The vacuum pump's hose joins a waste vessel through this part, high on one end. Measure from the vessel's outer face, along the hole's axis.

- The hole goes through a 6.5 mm plastic wall and has a straight 1/4-18 pipe thread of 13.62 mm major diameter.
- The land round it is 17 mm in diameter and slightly convex, falling away by 0.4 mm at its edge.
- The hose has a bore of 8 or 9.5 mm (5/16 or 3/8 inch). It is pushed on by hand with up to 50 N and must stay on without a clamp. A 6.35 mm (1/4 inch) hose should at least start on it.
- It must project no more than 35 mm.
- Air passage: at least 3.5 mm.
- Seal at 53 kPa of vacuum and survive 95 kPa.
- Meets air with traces of buffer, ethanol and bleach, at 4 to 40 °C.
- 1,500 are needed a year.

Two hose sizes have to grip one barb. A crest of 10.4 mm stretches the 8 mm hose by 30% and the 9.5 mm hose by 9%; the looser fit is the one to test. The back of the crest drops sharply to an 8.5 mm stem, so the hose bites behind it. The nose tapers to 6 mm, which enters the 6.35 mm hose.

At the vessel, a taper shank wedges in the straight thread with PTFE tape. It is 13.25 mm at its tip, 9 mm down, and 13.81 mm at the face: 0.19 mm tight. The hexagon is 14.3 mm across flats and 15.6 mm across corners, inside the 17 mm land, and stays 1 mm clear of the wall.

I injection mould it in polypropylene. The bore is cored from both ends to even out the wall: about 8 mm in the shank, and 3.9 to 4.4 mm through the barb. The part projects 29.5 mm.

The part in build123d (millimetres):

```python
"""Hose connector. Hose barb on a 1/4 NPT shank."""

from build123d import *

PIPE_TAPER, STAND_OFF = 1 / 16, 1  # the hexagon stays clear of the wall
PIPE_TIP = 13.25
PIPE_PITCH = 1.411
PIPE_IN = 9
NUT_AF, NUT_CORNERS, NUT_TOP, FLARE_D, FLARE_H = 14.3, 15.6, 5.5, 10.5, 2.5
TAIL_D, CREST_Z, CREST_D, NOSE_Z, NOSE_D = 8.5, 21.5, 10.4, 29.5, 6
HOSE_BORE, PIPE_BORE = 4.4, 8.2


def turned(*profile):
    """A solid about Z, through points (diameter, z)."""
    with BuildPart() as part:
        with BuildSketch(Plane.XZ):
            Polygon(*[(d / 2, z) for d, z in profile], align=None)
        revolve(axis=Axis.Z)
    return part.part


def pipe_thread(tip, depth, pitch):
    """The outline of an NPT shank that stands depth below z = 0, from its chamfered tip up to the hexagon."""
    return [(0, -depth), (tip - pitch, -depth), *[(tip + PIPE_TAPER * z, z - depth) for z in (pitch / 2, depth + STAND_OFF)]]


nut = [(NUT_CORNERS, STAND_OFF + 0.1), (NUT_CORNERS, NUT_TOP - 0.7), (NUT_AF - 0.3, NUT_TOP - 0.2), (FLARE_D, NUT_TOP)]
barb = [(TAIL_D, NUT_TOP + FLARE_H), (TAIL_D, CREST_Z - 0.1), (CREST_D, CREST_Z), (CREST_D, CREST_Z + 1), (NOSE_D, NOSE_Z), (0, NOSE_Z)]
outline = turned(*pipe_thread(PIPE_TIP, PIPE_IN, PIPE_PITCH), *nut, *barb)
bore = turned((0, -PIPE_IN), (PIPE_BORE, -PIPE_IN), (PIPE_BORE - 0.3, NUT_TOP - 2), (HOSE_BORE - 0.5, NUT_TOP + 1), (HOSE_BORE, NOSE_Z), (0, NOSE_Z))
with BuildPart() as part:
    add(outline)
    with BuildSketch():
        RegularPolygon(NUT_AF / 2, 6, major_radius=False)
    extrude(amount=NOSE_Z, both=True, mode=Mode.INTERSECT)
    add(bore, mode=Mode.SUBTRACT)

result = part.part
```
